Turning this part by hand raises a mower's cutting head, about 9 N, in five steps of 10 mm, 30° apart. It turns round a fixed plastic sleeve, 74.8 mm across at its foot, on a flat seat that is the datum (z = 0). Two 6 mm wide, round-bottomed lugs on a diameter reach out to radius 41.5 mm and rest on it, at z 11 in the lowest step and z 51 in the highest. The hand dial's two arms, 3 mm thick, lie at z 61, with slots 5.4 and 7.4 mm wide at radius 39.4 mm, 77° on from the lugs at the middle step. A sprung leaf presses down at radius 45.5 mm, 90° from both lugs on the wider slot's side, opposite two fixed stops at radius 50 to 58 mm, which allow 120° of turn; the lid is at z 72. The place is dry and lightly greased. Build rate: 30,000 mowers a year.

Sleeve, seat, lugs and leaf all slide on this part, so it is moulded in acetal. It is a drum whose top edge climbs twice, once for each lug, so the head is lifted evenly from both sides.

Ten millimetres in 22° of turn at 39.5 mm radius is a 33° ramp, too steep to hold by friction. Each step therefore has an 8° flat, on which the head's weight cannot turn the drum. Five notches, 2.2 mm deep, in the flange take the leaf and give the click.

The bore starts at 75.5 mm, 0.35 mm clear of the sleeve a side. The flange has a 49 mm radius and is 3.5 mm thick; its tab meets the fixed stops and also takes the gate.

Two posts rise into the dial's arms. They are 5 and 7 mm wide, so the arms fit only one way round, and their tips are pointed for 3.5 mm beyond the arms, to find the slots when the lid goes on blind.

CAD program (FreeCAD, mm):

```python
"""Height cam. A drum whose top edge climbs twice over five steps; two posts take the spindle's arms. Drawn at the middle step, with the lugs along x; the seat is at z = 107."""

import math
import FreeCAD as App
import Part
from FreeCAD import Vector

DRAFT = 1.5
WALL = 3
STEPS, STEP_RISE, STEP_ANGLE, DWELL = 5, 10, 30, 8
DIAL_SWING = STEP_ANGLE * (STEPS - 1) / 2
HEAD_SET = STEP_RISE * (STEPS - 1) / 2
CUP_TOP = 145
SLEEVE_R = 37.4
POCKET_Z = 104
CAM_R, CAM_WALL, CAM_FLANGE_R, CAM_FLANGE, CAM_POST, CAM_TOP = 41, 3.2, 49, 3.5, 77, 168
CAM_Z, RAMP_Z = POCKET_Z + WALL, CUP_TOP - 7
NOTCH = 2.2
SPINDLE_ARM = 3
CAM_POSTS, CAM_POINT = {0: 5, 180: 7}, 3.5  # pointed, and unlike in width, so that the spindle finds them and fits one way only

ORIGIN, X, Z = Vector(0, 0, 0), Vector(1, 0, 0), Vector(0, 0, 1)


def lean(height, angle=DRAFT):
    return abs(height) * math.tan(math.radians(angle))


def polygon(points):
    return Part.makePolygon([*points, points[0]])


def across(points, x0, x1):
    """A side profile (y, z), extruded from x0 to x1."""
    return Part.Face(polygon([Vector(x0, y, z) for y, z in points])).extrude(Vector(x1 - x0, 0, 0))


def radial(angle, z, tilt=0):
    """An upright rectangle through the wall, with its foot at height z."""
    place = App.Placement(Vector(0, 0, z), App.Rotation(Z, angle) * App.Rotation(X, tilt))
    top = CAM_TOP + 8 - z
    corners = [(CAM_R - 8, 0), (CAM_R + 6, 0), (CAM_R + 6, top), (CAM_R - 8, top)]
    return polygon([place.multVec(Vector(x, 0, h)) for x, h in corners])


def tab_outline(z, inset=0.0):
    """The tab's outline at height z, 5 degrees to each side of the y axis, drawn in all round."""
    half = math.radians(5)
    near = (CAM_FLANGE_R - 2) * math.cos(half) + inset
    far = (CAM_FLANGE_R + 4) * math.cos(half) - inset
    a, b = (y * math.tan(half) - inset / math.cos(half) for y in (near, far))
    return polygon([Vector(-a, near, z), Vector(a, near, z), Vector(b, far, z), Vector(-b, far, z)])


steps = [(k * STEP_ANGLE - DIAL_SWING + way * DWELL / 2, RAMP_Z - HEAD_SET + k * STEP_RISE) for k in range(STEPS) for way in (-1, 1)]
edge = [(CAM_POST + 7 - 180, steps[0][1], 1), *steps[1:-1], (CAM_POST - 7, steps[-1][1], -1)]
tip = CAM_TOP + SPINDLE_ARM + CAM_POINT

profile = [(SLEEVE_R + 0.35, CAM_Z), (CAM_FLANGE_R, CAM_Z), (CAM_FLANGE_R - 0.1, CAM_Z + CAM_FLANGE), (CAM_R + 0.3, CAM_Z + CAM_FLANGE),
           (CAM_R - 0.45, tip), (CAM_R - CAM_WALL + 0.6, tip)]
cam = Part.Face(polygon([Vector(r, 0, z) for r, z in profile])).revolve(ORIGIN, Z, 360)
root = [e for e in cam.Edges if isinstance(e.Curve, Part.Circle) and abs(e.Curve.Radius - CAM_R - 0.3) < 1e-4]
cam = cam.makeFillet(0.6, root)

for turn, width in CAM_POSTS.items():
    ramp = Part.makeLoft([radial(*point) for point in edge], True, True)
    cam = cam.cut(ramp.rotated(ORIGIN, Z, turn))
    flank = [(width / 2, CAM_TOP), (8, CAM_TOP), (8, tip), (0.5, tip), (width / 2, CAM_TOP + SPINDLE_ARM)]
    for way in (1, -1):
        side = across([(way * y, z) for y, z in flank], CAM_R - 8, CAM_R + 6)
        cam = cam.cut(side.rotated(ORIGIN, Z, turn + CAM_POST))

# a notch for each step, and the tab that meets the stops
notch = across([(y, CAM_Z + CAM_FLANGE + z) for y, z in ((-NOTCH - 1, 1), (0, -NOTCH), (NOTCH + 1, 1))], CAM_R + 1, CAM_R + 10)
for k in range(STEPS):
    cam = cam.cut(notch.rotated(ORIGIN, Z, -90 + k * STEP_ANGLE - DIAL_SWING))
tab = Part.makeLoft([tab_outline(CAM_Z), tab_outline(CAM_Z + CAM_FLANGE, lean(CAM_FLANGE))], True, True)
cam = cam.fuse(tab).removeSplitter()

result = cam
Part.show(result)
```
